In a solenoid-driven vacuum valve a 10 mm steel stem slides 6 mm and needs a bearing in the valve's bonnet. The bonnet offers a cup 28.6 mm wide and 2 deep, and from its floor a 14 mm hole 3.5 mm long leads on to the solenoid. A coil spring, 28 mm outside and 23.6 inside, pushes toward the cup with 72 to 90 N and must be kept central. Measured from the cup's floor, the moving plate comes no nearer than 16 mm on the spring's side, and the armature no nearer than 5 mm on the other. The stem lies level and rests on the bearing with under 5 N. Grease is barred, oxygen passes, and the coil warms the place to 70 °C. Debris from the pump line should not reach the armature. The yearly need is 200.

Dry running in vacuum, with oxygen and 70 °C, points to PEEK. The part is turned from rod, with spigot and bore in one set-up so that they share an axis.

The spring itself holds the guide in place. It presses on a flange 28 mm wide and 2 thick, at 90 N over 178 mm², or 0.5 MPa, so no screw or glue is needed. A 13.95 mm spigot, 3 mm long, centres the guide in the bonnet's hole and stops short of its end.

On the other side a nose of 23 mm, 4 long, fits inside the spring with 0.3 mm all round. It ends 6 mm from the cup's floor, 10 mm clear of the moving plate.

All three steps lengthen the bore to 9 mm. At 10.1 mm it leaves only 0.05 mm round the stem, which guides it and keeps debris from the armature.

The part in build123d (millimetres):

```python
"""Stem guide. The face on the bonnet is z = 0. It centres the spring, and screens the armature from the exhaust."""

from build123d import *

CHAMFER = 0.5
POPPET_SPIGOT = (23, 4)
SPRING_D = 28
GUIDE_T, GUIDE_SPIGOT, GUIDE_BORE = 2, (13.95, 3), 10.1  # the stem's bush; the spring holds it in the bonnet


def round_bar(d, z0, z1, at=((0, 0),), mode=Mode.ADD):
    with Locations(*[(x, y, (z0 + z1) / 2) for x, y in at]):
        Cylinder(d / 2, abs(z1 - z0), mode=mode)


def bore(d, z0, z1, at=((0, 0),)):
    round_bar(d, z0, z1, at, Mode.SUBTRACT)


(nose, high), (spigot, long) = POPPET_SPIGOT, GUIDE_SPIGOT
with BuildPart() as guide:
    round_bar(nose, -GUIDE_T - high, -GUIDE_T)
    chamfer(guide.edges().sort_by(Axis.Z)[0], CHAMFER)
    round_bar(SPRING_D, -GUIDE_T, 0)
    round_bar(spigot, 0, long)
    bore(GUIDE_BORE, -GUIDE_T - high, long)

result = guide.part
```
